- 2,000 a year, one for each robot arm.
- The forearm tube, 76.1 mm outside, butts against a wrist housing 78 mm across. Seven countersunk M3 screws hold it, in a ring centred 4.5 mm from the housing's face. This part hides them and keeps splashes and dirt out of their sockets.
- The countersinks are 7.1 mm across at the surface, and the heads lie 0.2 mm below it.
- It goes over the tube's free end before the wrist is fitted, waits further up the tube, and is then pushed home by hand. Service staff push it back the same way.
- It carries no load but must not creep along the painted tube.
- Keep within 82 mm across and 15 mm wide, so that it doesn't catch sleeves.

A plain elastic band does this job, injection moulded in TPE.

Its bore is moulded at 75.2 mm for a 76.1 mm tube. That 1.2% of stretch makes it grip, while a hand can still slide it. There are no catches, so it can be parked anywhere along the tube.

The width is 9 mm. Centred over the screws, it overlaps the 7.1 mm countersinks by about 1 mm on each side, which is enough to cover them but asks that the band be pushed fully against the housing.

The wall is 1.4 mm, giving 78 mm outside as moulded. Stretched, it comes to just under 79 mm, about 0.4 mm proud of the housing all round. The far outer edge has a 0.4 mm chamfer so that a sleeve slides over it.

The part in CadQuery (millimetres):

```python
"""Wrist band. Moulded under size, and stretched over the wrist's screws."""

import cadquery as cq

RADIUS = 39
FOREARM_R = 38.05
WRIST_BAND = 9
BAND_STRETCH = 0.011
DRAFT = 0.1
CHAMFER = 0.4

bore = round(FOREARM_R * (1 - BAND_STRETCH), 1)
chamfer_z = WRIST_BAND - CHAMFER

band = (
    cq.Workplane("XZ")
    .polyline([
        (bore, 0),
        (RADIUS, 0),
        (RADIUS - DRAFT * chamfer_z / WRIST_BAND, chamfer_z),
        (RADIUS - DRAFT - CHAMFER, WRIST_BAND),
        (bore - DRAFT, WRIST_BAND),
    ])
    .close()
    .revolve(360, (0, 0, 0), (0, 1, 0))
)

result = band
```
